- Houses the electrics at the foot of an industrial robot, where the cabinet's cables plug in. 1,000 a year.
- Datum: middle of the base's upright rear face, at the level of its underside; y sideways, z up.
- Base: M8 threads at y ±175, z 60 and 140; earth thread M8 at y −175, z 100. Ten lines leave through a 300 × 110 tunnel centred at z 98.
- Rear side: two connector plates, 196 × 146, centred at y −160 and 170, z 100, with screws at ±88 and ±63.
- Inside: a brake board (holes ±25 × ±30) whose four buttons, 22 apart, are pressed from outside; a measuring board (±45 × ±55); a battery, 104 × 70 × 36, with screws 86 apart.
- A removable lid gives access from above.
- Room: pedestal top at z 1; fork tines pass at y ±415.
- Dust and hosing; IP67 is wanted.

The box carries boards and plugs but no structural load, so 2 mm mild steel sheet is enough. Corners that are only folded would stay open in slots 2.8 mm wide, so they are welded tight. Welding would burn the zinc off galvanised sheet; the box is powder-coated afterwards instead, with its threads plugged. It measures 580 × 190 × 190 mm, and its floor lies 7 mm above the pedestal.

The press brake could fold the front wall only if it stopped 40 mm below the top, and no gasket would seal that gap. So the front wall is a piece of its own, the full 190 mm high, and welded on. All four walls turn inward in a 26 mm rim, which carries the lid's gasket and 16 clinch nuts, at most 90 mm apart. Screws in the end walls alone would leave 552 mm between them, where the lid would bow off its gasket. The rim leaves an opening of 138 × 528 mm, through which battery and boards pass. More clinch nuts and pressed standoffs hold plates, battery and boards, because 2 mm of sheet is too thin for good threads. All are of the closed kind, so that no water comes in along a screw. The battery's two nuts may hang lower than the 7 mm under the floor, but they stand at least 494 mm from the robot's axis and clear the pedestal's top, whose radius is 475 mm.

The cable opening is 250 × 84 mm, inside the tunnel's outline. Two windows of 160 × 108 mm sit behind the connector plates, and four 14 mm holes let a finger reach the buttons.

Left open, these holes would let dust and hose water reach the boards and the 400 V plugs. Each button hole therefore takes a rubber cap, glued in, that passes the push on. Bonded seals lie under the heads of the four screws into the base. The earth lug lies between two more, whose steel rings carry the current to the wall, which is left bare there.

The lid's gasket is foam, 22 mm wide, 3 mm thick and squeezed to 2 mm. Two M5 washers, each 1 mm thick, lie in it round every screw and stop the lid at that height, so that the screws can't crush the foam. At an estimated 60 kPa it pushes with 1.3 N/mm, and bows the lid's edge (26 × 2 mm, I = 17.3 mm⁴) between two screws by 1.3 × 90⁴ / (384 × 210,000 × 17.3) = 0.06 mm, little beside the squeeze of 1 mm. Water 1 m deep presses with only 10 kPa. IP67 covers such a depth but not a jet, so the first box must pass both an immersion and a hose test; until then it must not be hosed.

Three neighbours must suit the box:
- The lid's designer is asked for a flat 2 mm lid that covers the whole rim, without a lip at the front, where the wall now stands. Its holes lie 14 mm inside the walls' outer faces: at y ±45, ±135 and ±225 along front and rear, and 45 mm to each side of the middle of each end wall.
- The connector plates' designer is asked for the same foam, squeezed to 2 mm between the same washers, under each plate, and for plugs and couplings of IP67. The screws of lid and plates grow by 2 mm, the gasket's thickness.
- The harness's designer is asked for a sealed entry for the ten lines, because water can enter the tunnel from below. It clamps the edge of the cable opening; its outer flange may be 10 mm wide, as the tunnel leaves 13 mm above and below.

CAD program (build123d, mm):

```python
"""Connector box, welded from mild steel sheet and powder-coated. Its rim carries the lid's gasket; clinch nuts and standoffs are of the closed kind.

x = 0 lies on the robot's axis, 400 in front of the base's rear face; x points forward, y to the robot's left. z = 0 is the base's underside.
"""

import math
from build123d import *

CLEARANCE = {4: 4.5, 5: 5.5, 6: 6.6, 8: 9, 10: 11, 12: 13.5, 16: 17.5, 20: 22}


def corners(x, y):
    return [(x, y), (-x, y), (-x, -y), (x, -y)]


BASE_REAR = -400
TUNNEL = (300, 110, 98)
SHEET, BEND = 2, 2
BOX, BOX_FLOOR, BOX_FLANGE = (190, 580, 190), 8, 26  # the front wall is a piece of its own, because the brake can't fold it at this height
LID_SCREWS = (81, 45), (81, 135), (81, 225), (45, 276)  # a quarter of them, from the box's middle; at most 90 apart, for the gasket
BOX_OPENING, BOX_SCREWS, EARTH_SCREW = (250, 84), ((175, 60), (175, 140)), (-175, 100)
PLATE_AT = (-160, 170)
PLATE_LEVEL = 100
PLATE_SCREWS = (88, 63)
PLATE_WINDOW = (160, 108)
BUTTONS, BUTTON_HOLE, BUTTON_AT = [22 * (k - 1.5) for k in range(4)], 14, (5, 100)
BRAKE_BOARD_SCREWS = (25, 30)
MEASURING_BOARD_SCREWS = (45, 55)
MEASURING_BOARD_AT = (-490, -200)
BATTERY_SCREWS = 43
BATTERY_AT = (-490, 210)



def level(z, way=1, at=(0, 0)):
    """The plane at z through the point at = (x, y); it looks up (1) or down (-1)."""
    return Plane((*at, z), x_dir=(1, 0, 0), z_dir=(0, 0, way))


def belt(circles):
    """The outline that runs anticlockwise round circles (u, v, r), like a belt; a negative r is a hollow."""
    normals = [math.atan2(b[1] - a[1], b[0] - a[0]) - math.acos((a[2] - b[2]) / math.dist(a[:2], b[:2])) for a, b in zip(circles, circles[1:] + circles[:1])]
    rim = lambda circle, angle: Vector(circle[0] + circle[2] * math.cos(angle), circle[1] + circle[2] * math.sin(angle))
    edges = []
    for k, circle in enumerate(circles):
        before, after = normals[k - 1], normals[k]
        if circle[2]:
            turn = (after - before) % math.tau - math.tau * (circle[2] < 0)
            edges.append(Edge.make_three_point_arc(rim(circle, before), rim(circle, before + turn / 2), rim(circle, after)))
        edges.append(Edge.make_line(rim(circle, after), rim(circles[(k + 1) % len(circles)], after)))
    return Face(Wire(edges))


def outline(points):
    """The outline through corners (u, v) or (u, v, radius)."""
    points = [p for k, p in enumerate(points) if p[:2] != points[k - 1][:2]]
    if sum(a[0] * b[1] - b[0] * a[1] for a, b in zip(points, points[1:] + points[:1])) < 0:
        points = points[::-1]
    circles = []
    for before, corner, after in zip(points[-1:] + points, points, points[1:] + points[:1]):
        centre, radius = Vector(corner[:2]), corner[2] if len(corner) > 2 else 0
        if radius:
            a, b = (Vector(before[:2]) - centre).normalized(), (Vector(after[:2]) - centre).normalized()
            centre += (a + b).normalized() * (radius / math.sin(math.radians(a.get_angle(b)) / 2))
            radius = math.copysign(radius, b.cross(a).Z)
        circles.append((centre.X, centre.Y, radius))
    return belt(circles)


def oblong(u0, u1, v0, v1, radius=0):
    return outline([(u0, v0, radius), (u1, v0, radius), (u1, v1, radius), (u0, v1, radius)])


BOX_SPOTS = [(way * y, z) for y, z in BOX_SCREWS for way in (1, -1)]


def block(wall=0):
    """The box's outside; with wall, the room inside it. The upright edges and the front wall's foot are welded, the others bent."""
    with BuildPart() as body:
        with Locations((BOX_MIDDLE, 0, BOX_FLOOR + BOX[2] / 2)):
            Box(*[size - 2 * wall for size in BOX])
        floor, *_, rim = body.faces().sort_by(Axis.Z)
        fillet([*floor.edges().sort_by(Axis.X)[:-1], *rim.edges()], SHEET + BEND - wall)
    return body.part


CLINCH_HOLE, STANDOFF_HOLE = 6.4, 4.2
BOX_MIDDLE = BASE_REAR - BOX[0] / 2
PLATE_SPOTS = [(at + y, PLATE_LEVEL + z) for at in PLATE_AT for y, z in corners(*PLATE_SCREWS)]
BRAKE_BOARD_SPOTS = [(BUTTON_AT[0] + y, BUTTON_AT[1] + z) for y, z in corners(*BRAKE_BOARD_SCREWS)]
MEASURING_BOARD_SPOTS = [(MEASURING_BOARD_AT[0] + x, MEASURING_BOARD_AT[1] + y) for x, y in corners(*MEASURING_BOARD_SCREWS)]
BATTERY_SPOTS = [(BATTERY_AT[0] + way * BATTERY_SCREWS, BATTERY_AT[1]) for way in (1, -1)]
LID_SPOTS = [(BOX_MIDDLE + x, y) for spot in LID_SCREWS for x, y in corners(*spot)]
BOX_FRONT = [(0, TUNNEL[2], *BOX_OPENING), *[(*spot, CLEARANCE[8]) for spot in (*BOX_SPOTS, EARTH_SCREW)]]
BOX_REAR = [*[(at, PLATE_LEVEL, *PLATE_WINDOW) for at in PLATE_AT], *[(*spot, CLINCH_HOLE) for spot in PLATE_SPOTS], *[(*spot, STANDOFF_HOLE) for spot in BRAKE_BOARD_SPOTS],
            *[(BUTTON_AT[0], BUTTON_AT[1] + z, BUTTON_HOLE) for z in BUTTONS]]
BOX_BOTTOM = [*[(*spot, STANDOFF_HOLE) for spot in MEASURING_BOARD_SPOTS], *[(*spot, CLINCH_HOLE) for spot in BATTERY_SPOTS]]
BOX_TOP = [(BOX_MIDDLE, 0, BOX[0] - 2 * BOX_FLANGE, BOX[1] - 2 * BOX_FLANGE), *[(*spot, CLINCH_HOLE) for spot in LID_SPOTS]]
OPENING_RADIUS = 4


def pierce(openings, plane, depth):
    """Cuts round and oblong openings through the sheet that lies about plane."""
    faces = [Face(Wire.make_circle(size[0] / 2, level(0, at=(u, v)))) if len(size) == 1 else Pos(u, v) * oblong(-size[0] / 2, size[0] / 2, -size[1] / 2, size[1] / 2, OPENING_RADIUS) for u, v, *size in openings]
    extrude([plane * face for face in faces], depth, both=True, mode=Mode.SUBTRACT)


rear, top = BASE_REAR - BOX[0], BOX_FLOOR + BOX[2]
with BuildPart() as box:
    add(block())
    add(block(SHEET), mode=Mode.SUBTRACT)
    pierce(BOX_FRONT, Plane.YZ.offset(BASE_REAR), 3)
    pierce(BOX_REAR, Plane.YZ.offset(rear), 3)
    pierce(BOX_BOTTOM, level(BOX_FLOOR), 3)
    pierce(BOX_TOP, level(top), 3)

result = box.part
```
